A bass tuner winds its string on this part. Five go on each instrument, so we need 30,000 a year.

Heights run from the back of the head, positive toward the strings. From 4 to 18 mm a bush with a 9.1 mm bore surrounds the part. From 0 down to −4.2 mm the zinc housing gives it a 6.0 mm bearing. A worm wheel sits from −4.45 to −10.95 mm and drives it through a 6 × 4.65 mm hole with rounded corners. An M3 × 6 screw with a 0.5 mm washer comes up from below and must clamp the wheel tight.

The string pulls sideways with 190 N, above the bush. Its end is normally 1.1 to 1.5 mm thick and makes three turns, but some players fit a B string that is 3.3 mm to its very end. The torque then reaches 1.03 N m. The end must be held without a knot and must not prick the player's hand.

Thirty thousand small turned parts that run in zinc suit free-cutting brass, with the slot and flats milled afterwards.

The post is 9 mm across and 31.5 mm high. A waist of 7.5 mm, hollowed to an 18 mm radius, gathers the turns. The top has a slot 3.5 mm wide, which also takes the full B string, and a central hole 4 mm wide and 12 mm deep that hides the string's end. Between bush and slot floor there is 8.5 mm, against about 5 mm for three turns of a 1.5 mm end.

With the full B string at the slot's floor, the worst bending is at the hole's bottom: 190 N × 8.7 mm on an 8.4 mm ring, about 30 MPa.

Below, a 5.95 mm journal runs in the housing. Its flats are 4.6 mm apart and 6.2 mm long. The foot stops 0.3 mm short of the wheel's lower face, so the M3 screw clamps the wheel and not the post.

CAD program (CadQuery, mm):

```python
"""Post."""

import cadquery as cq

WHEEL_W = 6.5
WORM_Z = -7.7
JOURNAL_D = 6
JOURNAL_FLATS = 4.6
RUN = 0.05
POST_D, POST_H, WAIST_D, WAIST_Z, WAIST_R, POST_SLOT, POST_SLOT_DEPTH = 9, 31.5, 7.5, 23.5, 18, 3.5, 5
POST_HOLE, POST_HOLE_DEPTH = 4, 12  # takes the end of the string
WHEEL_TOP = WORM_Z + WHEEL_W / 2

POST_FOOT = WHEEL_TOP - WHEEL_W + 0.3

top = cq.Workplane("XY", origin=(0, 0, POST_H))
foot = cq.Workplane("XY", origin=(0, 0, POST_FOOT))

waist = (
    cq.Workplane("XZ")
    .moveTo(WAIST_D / 2 + WAIST_R, WAIST_Z)
    .circle(WAIST_R)
    .revolve(360, (0, 0, 0), (0, 1, 0))
)
flats = (
    foot.rarray(1, JOURNAL_FLATS + 2, 1, 2)
    .rect(JOURNAL_D, 2)
    .extrude(WHEEL_TOP - POST_FOOT)
)

post = (
    cq.Workplane("XY")
    .circle(POST_D / 2)
    .extrude(POST_H)
    .faces(">Z")
    .chamfer(0.5)
    .union(foot.circle((JOURNAL_D - RUN) / 2).extrude(-POST_FOOT))
    .cut(waist)
    .cut(top.rect(POST_SLOT, POST_D + 1).extrude(-POST_SLOT_DEPTH))
    .cut(top.circle(POST_HOLE / 2).extrude(-POST_HOLE_DEPTH))
    .cut(foot.circle(3 / 2).extrude(6.5))
    .cut(foot.circle(2.5 / 2).extrude(8))
    .cut(flats)
)

result = post
```
